Small one: the seal between an electronics box and the rear wall of a robot's cast base.

The box is 124 × 170 mm, with a 13 mm rim, and is held by four M6 screws on 108 × 154 mm. The wall behind it has a window of 92 × 138 mm into the base, which is dusty inside and may see a little gear oil. Five sensor cables, 5.4 mm thick, come through that window to sockets in the box; they are passed through bare, and get their plugs afterwards. From the box's centre they lie in a column 27 mm to one side, at −17, −4, 9, 22 and 35 mm along the long side. They shouldn't rub on metal, and dust should stay out of the box. The screws press the joint until 1.7 mm is left between the faces. 300 boxes a year.

A frame-shaped gasket would seal the rim but leave the window open to dust. So I leave the middle closed, and the same sheet becomes the grommet for the cables.

It is die-cut from 2 mm NBR, which stands oil. Pressed to 1.7 mm it is squeezed by 15%, enough to fill the unevenness of a milled box on a milled wall. The outline follows the box, 124 × 170 mm, with 6 mm corners. Four 6.6 mm holes let the M6 screws through.

The five cable holes are 4.8 mm, which is 0.6 mm under the jackets. Holes of the jackets' own 5.4 mm would be too large to keep dust out: with a hole cut 0.3 mm large and a jacket 0.2 mm thin, the hole would be 0.5 mm wider than the cable. From 4.8 mm, the same errors give a 5.1 mm hole, which still grips a 5.2 mm jacket all round. The holes sit in line with the sockets, 13 mm apart, which leaves 8.2 mm of rubber between them. The sheet also keeps the cables off the window's edge. It isn't watertight round the cables, and a dry dusty base doesn't ask for that.

The part in CadQuery (millimetres):

```python
"""Converter gasket."""

import cadquery as cq

CLEAR = {3: 3.4, 4: 4.5, 5: 5.5, 6: 6.6, 8: 9, 10: 11, 12: 13.5, 16: 17.5, 24: 26}
BOX_W = 124
BOX_H = 170
GASKET_T = 2
SOCKET_PITCH = 2.5  # JST XH
BOARD_UP = 17
RESOLVER_SOCKETS = {axis: (-37, 34 - 13 * k) for k, axis in enumerate(("A1", "A2", "A3", "A5", "A6"))}


def corners(w, h):
    return ((w / 2, h / 2), (-w / 2, h / 2), (-w / 2, -h / 2), (w / 2, -h / 2))


BOX_SCREWS = corners(BOX_W - 16, BOX_H - 16)


def converter_gasket():
    """It shuts the box off from the open base, and is the grommet of its cables."""
    return (
        cq.Workplane("XY")
        .box(BOX_W, BOX_H, GASKET_T, centered=(True, True, False))
        .edges("|Z")
        .fillet(6)
        .faces(">Z")
        .workplane(origin=(0, 0, GASKET_T))
        .pushPoints(BOX_SCREWS)
        .hole(CLEAR[6])
        .pushPoints([(x + 4 * SOCKET_PITCH, BOARD_UP - y) for x, y in RESOLVER_SOCKETS.values()])
        .hole(4.8)  # the cables pass through these in their 5.4 mm jackets, which the rubber grips
    )


result = converter_gasket()
```
